Lower shell of a ball-shaped indoor robot on two tracks, which it covers from the side. Datum: floor under the ball's centre, x rearward, z up.

- Skin: radius 47.5 mm about z 39.
- The upper shell comes down along a line leaning 18° forward. Its edge passes (x, z) −45, 25.6; −22, 38.8; 0, 43.5; 22, 47.5; 45, 53.6, with a rebate of radius 46.45, 1.8 high.
- A deck, underside at z 19.8 and 2.5 thick at the screws, has slots 2.3 wide and 3.2 long in x, which let screws leaning 18° pass. Their axes meet its underside at x −16 and 12, y ±32.5.
- Tracks and bottom cover fill x −26 rearward, y ±27.2, up to z 21.9. The cover's underside lies at z 5.5, and at about 6 at its front edge, where this shell carries it on. A gearbox 32.4 wide crosses their front end above z 11.9.
- Speaker grille: 20 mm, facing rearward, 4° down.
- Reset fitting: 6.4 mm, ears 9.6 × 1.6, in the rear joint.
- Rear receivers look across the joint at y ±6 to ±17.

Keep 2 mm off the floor. The rim may take 100 N. 100,000 a year.

A closed, curved shell at this volume is injection moulded, in ABS with 2 mm walls. I pull the mould along the 18° line on which the shells join, so one direction serves tool and assembly.

Below, the hollow is a ball. Near the rim it becomes a throat of about 44.4 mm radius that opens slightly upward, so the core can leave; the wall is nearly 3 mm there. A tongue of 46.3 mm radius and 1.6 mm height enters the rebate with 0.15 mm of play. It stops where the receivers look out.

Four bosses meet the deck and take thread-forming screws of 2 mm along the same tilted line. 100 N on one side of the rim, 46 mm out, pulls the two screws there with 100 × 78.5 / 65 / 2 = 60 N each. On the rear of the rim, 44 mm out, it is worse, since the screws stand only 28 mm apart that way: up to 100 × 60 / 28 / 2 = 107 N each. Screws 8 mm long have 3.8 mm of full thread in the boss, which strips in ABS at about π × 1.7 × 3.8 × 20 = 400 N, so they hold.

The grille's seat needs a side core that comes in 22° off the grille's axis, so the seat tapers by 24°. Beside the tracks the skirts end in an arc, 2.3 mm above the floor at its lowest.

The part in build123d (millimetres):

```python
"""Bowl."""

import math
from functools import cache
from build123d import *

DRAFT = 0.7
WALL, RIB = 2, 1.2  # shells; inner walls and ribs
BOSS_D = 4.4
PILOT_D = 1.6
PILOT_DEPTH = 6
GLUE, PLAY = 0.05, 0.1  # a side: in seats that centre themselves, and in straight ones
BALL_R, CENTRE_Z, BELLY_Z = 47.5, 39, 5.5
SPLIT_TILT = 18
GRILLE_TILT = 4
CENTRE = Vector(0, 0, CENTRE_Z)
SPLIT = Plane(Location(CENTRE, (0, -SPLIT_TILT, 0)))  # the shells leave their moulds and go together along its normal
BACK = Plane(CENTRE, x_dir=(0, 1, 0), z_dir=Vector(1, 0, 0).rotate(Axis.Y, GRILLE_TILT))  # its normal is the speaker's axis
NAPE = Plane(CENTRE, x_dir=(0, 1, 0), z_dir=SPLIT.x_dir)  # its normal is the reset pin's way
LOWER_SEAM = [(-52, 20.6), (-45, 25.6), (-34, 33.4), (-22, 38.8), (0, 43.5), (22, 47.5), (45, 53.6), (52, 56)]
TONGUE_R = 46.3
TONGUE_H = 1.6
THROAT_R = 44.4
SIGHT_Y = (6, 17)  # the tongue stops here, so that the rear receivers see the dock
CHIN_X, CHIN_R, CHIN_RUN, CHIN_RISE = 4, 24, 20, 5.6  # the belly is flat within CHIN_R of a point behind the middle
WELL_X = 26.2
WELL_Y = 27.3
TAIL_Z = 22
SKIRT_Z, NOTCH_Z, NOTCH_R = 2.3, 9.7, 3
BOWL_SCREWS = [(x, y) for x in (-16, 12) for y in (-32.5, 32.5)]
GRILLE_D = 20
GRILLE_TAPER = 24
BEZEL_D = 6.4
BEZEL_EARS = (9.6, 1.6)
TRACK_D = 18
AXLE_Z = TRACK_D / 2
MODULE = 0.4
WHEEL_TEETH = 38
SPROCKET_TEETH = 24
TRAIN_Z = AXLE_Z + MODULE * (WHEEL_TEETH + SPROCKET_TEETH) / 2
DECK_T = 1.6
CHAMBER_R = 8.3
TUB_Y = 16.2
DECK_Z, TUB_Z = TRAIN_Z - DECK_T, TRAIN_Z - CHAMBER_R - RIB


def block(x0, x1, y0, y1, z0, z1, draft=DRAFT):
    """A box with the given outline at z0, which narrows by its draft toward z1."""
    with BuildPart() as box:
        with BuildSketch(Plane.XY.offset(z0)):
            with Locations(((x0 + x1) / 2, (y0 + y1) / 2)):
                Rectangle(abs(x1 - x0), abs(y1 - y0))
        extrude(amount=z1 - z0, taper=draft)
    return box.part


def post(at, d, root, tip, on=Plane.XY, draft=DRAFT):
    """A drafted round boss or core pin, d across at its tip."""
    length = abs(tip - root)
    foot = Plane(on.from_local_coords((*at[:2], root)), x_dir=on.x_dir, z_dir=on.z_dir * math.copysign(1, tip - root))
    return Solid.make_cone(d / 2 + length * math.tan(math.radians(draft)), d / 2, length, foot) if draft else Solid.make_cylinder(d / 2, length, foot)


def pilot(at, d, mouth, end, on=Plane.XY):
    """The cored hole of a thread-forming screw, d across at half its depth."""
    return post(at, d - abs(end - mouth) * math.tan(math.radians(DRAFT)), mouth, end, on)


def ball(radius):
    return Solid.make_sphere(radius, SPLIT)


@cache
def under(seam, lift=0.0):
    """All that lies under a seam."""
    with BuildPart() as side:
        with BuildSketch(Plane.XZ):
            with BuildLine():
                line = Spline([(x, z + lift) for x, z in seam])
                Polyline(line @ 1, (seam[-1][0], -60), (seam[0][0], -60), line @ 0)
            make_face()
        extrude(amount=70, both=True)
    return side.part


def under_lower(lift=0.0):
    return under(tuple(LOWER_SEAM), lift)


def under_belly(lift=0.0):
    """What the ball loses to its flat belly and rounded chin."""
    with BuildPart() as sole:
        with BuildSketch(Plane.XZ):
            with BuildLine():
                flat = Line((CHIN_X, BELLY_Z + lift), (CHIN_X + CHIN_R, BELLY_Z + lift))
                chin = TangentArc(flat @ 1, (CHIN_X + CHIN_R + CHIN_RUN, BELLY_Z + lift + CHIN_RISE), tangent=(1, 0))
                Polyline(chin @ 1, ((chin @ 1).X, -12), (CHIN_X, -12), flat @ 0)
            make_face()
        revolve(axis=Axis((CHIN_X, 0, 0), (0, 0, 1)))
    return sole.part


def bowl_room():
    """The bowl's hollow: a ball below, a drafted throat above."""
    inner = BALL_R - WALL
    with BuildPart() as room:
        with BuildSketch(Plane(CENTRE, x_dir=SPLIT.x_dir, z_dir=-SPLIT.y_dir)):
            with BuildLine():
                arc = RadiusArc((0, -inner), (THROAT_R, -math.sqrt(inner**2 - THROAT_R**2)), -inner)
                Polyline(arc @ 1, (THROAT_R + 0.5, 20), (0, 20), arc @ 0)
            make_face()
        revolve(axis=Axis(CENTRE, SPLIT.z_dir))
        add(under_belly(WALL) & block(-60, 0, -WELL_Y - 1, WELL_Y + 1, -12, 20, 0), mode=Mode.SUBTRACT)
        add(block(-WELL_X - 1.6, 60, -WELL_Y - 1.7, WELL_Y + 1.7, -2, DECK_Z), mode=Mode.SUBTRACT)  # walls round the track wells
    return room.part


def cone_seat(d, taper, on=Plane.XY):
    """A seat that is d across on the ball's skin, and tapers enough to leave a side core that comes at a slant.."""
    skin = math.sqrt(BALL_R**2 - d**2 / 4)
    return post((0, 0), d - 8 * math.tan(math.radians(taper)), skin + 2, skin - 4, on, taper)


def on_split(x, y, z):
    """A plane through the point, square to the shells' pull."""
    return Plane((x, y, z), x_dir=SPLIT.x_dir, z_dir=SPLIT.z_dir)


def bezel_notch(side):
    """Half of the reset bezel's seat, open toward the other shell."""
    with BuildPart() as notch:
        with BuildSketch(NAPE.offset(42)):
            Circle(BEZEL_D / 2 + GLUE)
            with Locations((0, side * (2 - BEZEL_EARS[1] / 2 - PLAY))):
                Rectangle(BEZEL_EARS[0] + 2 * PLAY, 4)
        extrude(amount=8)
    return notch.part


with BuildPart() as tongue:
    add(ball(TONGUE_R))
    add(under_lower(TONGUE_H), mode=Mode.INTERSECT)
    add([SPLIT * block(30, 52, side * SIGHT_Y[0], side * SIGHT_Y[1], 10, -5) for side in (-1, 1)], mode=Mode.SUBTRACT)
with BuildPart() as chin:
    add(under_belly())
    add(block(-WELL_X + 0.3, 60, -60, 60, -20, 20, 0), mode=Mode.SUBTRACT)
with BuildPart() as bosses:
    add([post((0, 0), BOSS_D, -14, 2, on_split(x, y, DECK_Z)) for x, y in BOWL_SCREWS])
    split(bisect_by=Plane.XY.offset(DECK_Z), keep=Keep.BOTTOM)
    add(ball(BALL_R - WALL / 2), mode=Mode.INTERSECT)
with BuildPart() as opening:  # for belly and tracks; its front corners blend the skirts into the chin
    with BuildSketch(Plane.XY.offset(-2.5)) as plan:
        with Locations((-WELL_X - 0.3, 0)):
            Rectangle(90, 2 * WELL_Y + 0.6, align=(Align.MIN, Align.CENTER))
        fillet(plan.vertices().group_by(Axis.X)[0], NOTCH_R)
    extrude(amount=TAIL_Z + 2.5, taper=DRAFT)
with BuildPart() as bowl:
    add(ball(BALL_R))
    add(under_lower(), mode=Mode.INTERSECT)
    add(tongue.part)
    add(bowl_room(), mode=Mode.SUBTRACT)
    add(chin.part, mode=Mode.SUBTRACT)
    add(opening.part, mode=Mode.SUBTRACT)
    with BuildSketch(Plane.XZ):  # the skirts end in an arc, clear of the floor
        with BuildLine():
            arc = ThreePointArc((-WELL_X + 0.2, NOTCH_Z), (0, SKIRT_Z), (WELL_X - 0.2, NOTCH_Z))
            Polyline(arc @ 1, (WELL_X + 9, 4), (WELL_X + 9, -12), (-WELL_X - 9, -12), (-WELL_X - 9, 0), (-WELL_X + 0.2, 0), arc @ 0)
        make_face()
    extrude(amount=BALL_R, both=True, mode=Mode.SUBTRACT)
    add(block(-WELL_X - 2.5, 0, -TUB_Y - 0.4, TUB_Y + 0.4, TAIL_Z, TUB_Z - 0.2), mode=Mode.SUBTRACT)  # room for the gear case
    add(bosses.part)
    add([pilot((0, 0), PILOT_D, 2, -PILOT_DEPTH - 2.5, on_split(x, y, DECK_Z)) for x, y in BOWL_SCREWS], mode=Mode.SUBTRACT)
    add(cone_seat(GRILLE_D + 2 * GLUE, GRILLE_TAPER, BACK), mode=Mode.SUBTRACT)
    add(bezel_notch(1), mode=Mode.SUBTRACT)

result = bowl.part
```
